- The open top of a sheet steel filter can needs a rim that a removable cover can be screwed and sealed to.
- Shell: 340 outside, 2 wall. The rim's sealing face is level with the shell's top edge, which is the datum.
- Cover: flat, 390 across, held by eight M6 screws on a 370 circle. Their nuts, 10 across flats, sit under this part and need a spanner.
- Gasket: soft rubber, 352 to 392 across.
- Each screw pulls 1.9 kN. A 0.05 MPa leak test also pushes on the cover.
- The joint to the shell is permanent and gas-tight. Oil mist inside, workshop air outside, 5 to 80 C.
- Yearly need: 600.

A flat ring does this job, so it is laser cut from 5 mm S235 with no machining. S235 welds readily to the shell.

The bore is 340.4, which leaves 0.2 all round to slip over the shell before the fillet weld. The outside is 390, flush with the cover. Eight 7 mm holes give the M6 screws clearance and are wider than the plate is thick, which suits laser cutting.

On the 370 circle, the corners of the nuts stay about 9 mm from the shell wall. That leaves room for the weld and a spanner. In the leak test, pressure accounts for 0.05 x π/4 x 370² / 8 = 0.67 kN a screw, well under the 1.9 kN of preload.

The model, in CadQuery:

```python
"""Body flange. Its underside is on z = 0; the sealing face, level with the shell's top edge, is at z = 5."""

import cadquery as cq

LIGHT_T = 5
WELD_PLAY = 0.4
SHELL_D = 340
COVER_D = 390
SCREW_PCD = 370
SCREWS = 8
SCREW_HOLE = 7
outside = COVER_D
bore = SHELL_D + WELD_PLAY
height = LIGHT_T

result = (
    cq.Workplane("XY")
    .circle(outside / 2)
    .circle(bore / 2)
    .polarArray(SCREW_PCD / 2, 0, 360, SCREWS)
    .circle(SCREW_HOLE / 2)
    .extrude(height)
)
```
